The battery pack of a floor robot rattles in its well unless something takes up the play. The pack measures 70 × 37 × 37 mm and weighs 205 g. Its long edges are rounded to 9 mm, so the flat on top is 19 mm wide. It is pushed up from below and held by a screwed door. Between the pack's top and the flat roof of the well there is a gap of 1.4 mm.

Hold the pack still over sills and through bumps, without straining the door. It should stay with the pack when that is changed. 60,000 a year.

The gap varies with the pack's wrapping and the mouldings, so the filler must be soft. A 2 mm foam pad is squeezed to 1.4 mm, or by 30%, which leaves some squeeze if the gap grows.

The pad is 50 × 20 mm. It covers most of the pack's length and hardly more than the flat between the rounded edges, so nearly all of it is pressed evenly. A soft foam pushes back with about 10 kPa at this squeeze: over 1,000 mm² that makes 10 N, five times the pack's weight, and an easy load for the door.

It is die-cut from sheet with an adhesive back and glued to the pack. The corners are rounded to 3 mm, so they don't lift when the pack slides into the well.

The model, in build123d:

```python
"""Battery pad."""

from build123d import *

def outline(*points):
    """A closed polygon; a third number rounds that corner."""
    face = Face(Wire.make_polygon([p[:2] for p in points]))
    for x, y, r in (p for p in points if len(p) == 3):
        face = face.fillet_2d(r, [face.vertices().sort_by_distance((x, y, 0))[0]])
    return face if face.normal_at().Z > 0 else -face


def rect(x0, x1, y0, y1, r=0):
    return outline(*[(x, y, r) if r else (x, y) for x, y in ((x0, y0), (x1, y0), (x1, y1), (x0, y1))])


def centred(at, w, h, r=0):
    return rect(at[0] - w / 2, at[0] + w / 2, at[1] - h / 2, at[1] + h / 2, r)


BATTERY_PAD = (50, 20, 2)

with BuildPart() as foam:
    extrude(centred((0, 0), *BATTERY_PAD[:2], 3), BATTERY_PAD[2], dir=(0, 0, 1))

result = foam.part
```
